A small status light shows through the belly of a kiosk. This part holds its circuit board behind the shell.

- Shell: ABS, 3.3 mm thick, gently curved, with a 5.4 mm hole for the light. Nothing else may show outside.
- Board: 44 x 24 mm, with two 3.2 mm holes 34 mm apart for M3 screws. The light, 5 mm across, stands in its middle, and its tip is 10.1 mm above the board's face.
- The tip should end level with the shell's outside, within 0.5 mm.
- The board must be replaceable from inside.
- It carries only the board's weight and the pull of a thin lead.
- 100 a year, indoors.

The height follows from the light: 10.1 mm to its tip, less 3.3 mm of shell and 0.15 mm of adhesive, leaves 6.65 mm. I make the holder 6.5 mm thick in the middle, so the tip stands 0.15 mm proud.

One face is flat for the board and the other follows the shell's curve, to which it is bonded, as no screw may show. ABS bonds to the ABS shell. A curved face on a piece this small is easiest to print, lying on its flat back.

The outline matches the board, 44 x 24 mm. A window of 22 x 18 mm leaves the light and its solder joints free. Two 4 mm holes take brass M3 inserts, so the board can be unscrewed as often as needed. At least 3 mm of plastic remains round each insert.

The model, in build123d:

```python
"""Light holder. Its flat back carries the light board; its top is bonded to the belly"""

import math
from bisect import bisect
from build123d import *

FRONT, REAR = -1, 1  # the way along y that each half faces
BOND = 0.15  # adhesive between a formed skin and what is bonded to it


def tan(degrees):
    return math.tan(math.radians(degrees))


TORSO = [(700, 141, 146, 2.0, 146, 2.0), (767, 152, 151, 2.0, 151, 2.0), (880, 171, 156, 2.15, 157, 2.25), (980, 186, 159, 2.3, 170, 2.6),
         (1080, 193, 159, 2.45, 182, 3.0), (1180, 196, 155, 2.5, 187, 3.1), (1300, 195, 142, 2.5, 179, 3.1), (1400, 184, 122, 2.5, 140, 2.7),
         (1500, 166, 98, 2.5, 104, 2.5)]
TORSO_END = 1420  # above this the torso runs out inside the head
HEAD_Z, HEAD_A, HEAD_B = 1481, 187, 164
HEAD = {FRONT: (178, 8), REAR: (152, 2.3)}  # depth and fullness
NECK_BLEND = 70
WALL = 3.3
DRAFT = 3
FACE_Y = -134
FACE_TILT = 9
LIGHT_AT = (-35, 1042)
LIGHT_BOARD, LIGHT_SCREW, LIGHT_HOLDER_T = (44, 24), 17, 6.5


def holes(points, d):
    """Round holes in the sketch at hand."""
    with Locations(*points):
        Circle(d / 2, mode=Mode.SUBTRACT)


def between(rows, level):
    """The sizes at a level, on a fair curve through the rows."""
    k = min(max(bisect([row[0] for row in rows], level) - 1, 0), len(rows) - 2)
    a, b, c, d = rows[max(k - 1, 0)], rows[k], rows[k + 1], rows[min(k + 2, len(rows) - 1)]
    step = c[0] - b[0]
    t = min(max((level - b[0]) / step, 0), 1)
    return [q + t * t * (3 - 2 * t) * (r - q) + step * t * (1 - t) * ((1 - t) * (r - p) / (c[0] - a[0]) - t * (s - q) / (d[0] - b[0]))
            for p, q, r, s in zip(a[1:], b[1:], c[1:], d[1:])]


def clear_of_skin(x, y, z, side):
    """Positive outside the skin: the torso's sections and the head's barrel, blended at the neck, with draft from the seam."""
    out = side * y
    lean = out * tan(DRAFT)
    wide, *halves = between(TORSO, z)
    deep, n = halves[:2] if side == FRONT else halves[2:]
    torso = (abs(x / (wide - lean)) ** n + (max(out, 0) / deep) ** n) ** (1 / n)
    deep, n = HEAD[side]
    if side == FRONT:
        deep *= 1 + (z - HEAD_Z) * tan(FACE_TILT) / FACE_Y
    head = (math.hypot(x / (HEAD_A - lean), (z - HEAD_Z) / (HEAD_B - lean)) ** n + (max(out, 0) / deep) ** n) ** (1 / n)
    torso, head = (torso - 1) * HEAD_B + max(z - TORSO_END, 0) ** 2 / HEAD_B, (head - 1) * HEAD_B
    return min(torso, head) - max(NECK_BLEND - abs(torso - head), 0) ** 3 / (6 * NECK_BLEND ** 2)


def outward(point, side):
    x, y, z = point
    return Vector(*(clear_of_skin(x + i, y + j, z + k, side) - clear_of_skin(x - i, y - j, z - k, side) for i, j, k in ((0.5, 0, 0), (0, 0.5, 0), (0, 0, 0.5))))


def on_skin(start, way, side, under=0.0):
    """Where a line from inside meets the skin, or a face that lies so far under it."""
    start, way, near, far = Vector(start), Vector(way).normalized(), 0.0, 230.0
    for _ in range(20):
        middle = (near + far) / 2
        point = start + way * middle
        inside = clear_of_skin(*point, side) < (-under * outward(point, side).length if under else 0)
        near, far = (middle, far) if inside else (near, middle)
    return point


def patch(plane, wide, high, under):
    """The part of the skin, or of a face under it, that lies ahead of a rectangle on the plane."""
    def spot(u, v):
        start = plane.from_local_coords((u, v, 0))
        return on_skin(start, plane.z_dir, FRONT if (start + plane.z_dir).Y < 0 else REAR, under)
    across, along = (2 * math.ceil(size / 16) for size in (wide, high))
    return Face.make_surface_from_array_of_points([[spot(wide * (i / across - 0.5), high * (j / along - 0.5)) for i in range(across + 1)] for j in range(along + 1)])


def tangent(start, way, side):
    """The plane that touches the skin where a line from inside meets it."""
    point = on_skin(start, way, side)
    normal = outward(point, side).normalized()
    return Plane(point, Vector(0, 0, 1).cross(normal), normal)


def light_plane():
    return tangent((LIGHT_AT[0], 0, LIGHT_AT[1]), (0, -1, 0), FRONT)


own = light_plane().offset(-WALL - BOND - LIGHT_HOLDER_T)
with BuildPart() as part:
    with BuildSketch():
        RectangleRounded(*LIGHT_BOARD, 3)
        holes([(-LIGHT_SCREW, 0), (LIGHT_SCREW, 0)], 4)
        RectangleRounded(22, 18, 3, mode=Mode.SUBTRACT)
    extrude(amount=2 * LIGHT_HOLDER_T)
    add(min(part.solid().split(own.to_local_coords(patch(own, LIGHT_BOARD[0] + 8, LIGHT_BOARD[1] + 8, WALL + BOND)), Keep.ALL), key=lambda s: s.center().Z), mode=Mode.REPLACE)

result = part.part
```
